The lower front of a grinding machine's control cabinet needs a hinged door over its 400 V drives. Indoors, dry; 20 a year, no press tools.

Sizes are in mm from the opening's lower left front corner.

- Opening: 540 wide, 928 high. The shut door lies flush.
- Pivots: vertical shoulder screws, 6 x 5 with heads of 10, in the frame above and below at x 527, 9 behind the front. Each has a 2.95 nylon washer between frame and door.
- Swing: outward 110 degrees, past the right post at x 540.
- Lock: a 19 barrel with flats 16 apart, above and below, at x 36, height 456. Its cam turns 20.1 behind the front, left into the post.
- A 0.6 kg steel channel stiffens the inner face from x 95 to 130, height 15 to 913.
- Load: its own weight, channel and lock.

At 20 a year without press tools, I laser-cut the door from 1.5 mm DC01 sheet and fold it. DC01 welds readily to the steel channel.

The pan is 533.5 x 922 mm, leaving 3.5 mm at the hinge side and 3 mm elsewhere.

All four edges are folded back 18 mm. That stiffens them, gives the pivots a flange at each end, and stays 2.1 mm short of the lock's cam. 

The 7 kg of door and channel load each 6.2 mm pivot hole sideways with 69 N x 273 / 920 = 20 N, 2 MPa on 6 x 1.5 mm.

The hinge-side bend has an outside radius of 3 mm. It swings at 11.8 mm from the pivot, and the post stands at 13; a sharp edge would swing at 13.1 and rub.

The lock's hole is 19.2 mm with flats 16.2 apart, which keep the barrel from turning.

Nylon washers and loose pivots are no sure path to earth for a fault from the 400 V drives. So the door has an M6 x 16 weld stud on its inner face, at x 480, height 100, kept free of paint, for a flexible 6 mm² lead to the cabinet's earth. The stud ends 17.5 mm behind the front, within the 18 mm flanges.

I ask the frame's designer for the lead, 200 mm long, and for a like stud, bonded to the cabinet's earth, on the right post's inner face, at height 100 and 34 mm behind the front. The door's hinge-side flange swings back to 22 mm and clears it.

CAD program (CadQuery, mm):

```python
"""Cabinet door.

The origin is the cabinet's lower left front corner, 30 left of the opening's and 50 below it; x runs right, y up and z out to the front.
"""

import math
import cadquery as cq

SKIN, THIN = 2, 1.5  # sheet
TUBE_W = 50
BAR = 30
WAIST_Z = 978  # underside of the bar between door and rack
PIVOT_AT = (557, 9)
DOOR_DEPTH = 18
STUD_AT, STUD_D, STUD_L = (510, 150), 6, 16  # earth stud

x0, x1 = BAR + 3, PIVOT_AT[0] + 9.5
y0, y1 = TUBE_W + 3, WAIST_Z - 3
edge = 2 * THIN
width, height = x1 - x0 - 2 * edge, y1 - y0 - 2 * edge
middle = ((x0 + x1) / 2, (y0 + y1) / 2, 0)


def folded(plane, at, t):
    """The section of a flange of sheet t thick with its outer face at the given place, bent with the inside radius t."""
    r = 2 * t
    c = math.sqrt(0.5)
    return (
        plane.moveTo(at, -DOOR_DEPTH)
        .lineTo(at, -r)
        .threePointArc((at + r - r * c, -r + r * c), (at + r, 0))
        .lineTo(at + r, -t)
        .threePointArc((at + r - t * c, -r + t * c), (at + t, -r))
        .lineTo(at + t, -DOOR_DEPTH)
        .close()
    )


# sheet with flanges folded back on all four sides
left = folded(cq.Workplane("XZ", origin=(0, y0 + edge, 0)), x0, THIN).extrude(-height)
low = folded(cq.Workplane("YZ", origin=(x0 + edge, 0, 0)), y0, THIN).extrude(width)
door = (
    cq.Workplane("XY", origin=(x0 + edge, y0 + edge, -THIN))
    .box(width, height, THIN, centered=False)
    .union(left)
    .union(left.mirror("YZ", middle))
    .union(low)
    .union(low.mirror("XZ", middle))
)

# the cam lock's cut-out, 19.2 with two flats
lock_hole = (
    cq.Workplane("XY")
    .circle(9.6)
    .extrude(-SKIN)
    .intersect(cq.Workplane("XY").rect(20, 16.2).extrude(-SKIN))
    .translate((66, 506, 0))
)
door = door.cut(lock_hole)

# pivot holes through the low and high flanges
pivot = (
    cq.Workplane("XZ", origin=(PIVOT_AT[0], TUBE_W, -PIVOT_AT[1]))
    .circle(6.2 / 2)
    .extrude(-WAIST_Z)
)
door = door.cut(pivot)

# M6 earth stud, welded to the inner face and kept free of paint
stud = (
    cq.Workplane("XY", origin=(*STUD_AT, -THIN))
    .circle(STUD_D / 2)
    .extrude(-STUD_L)
)
door = door.union(stud)

result = door
```
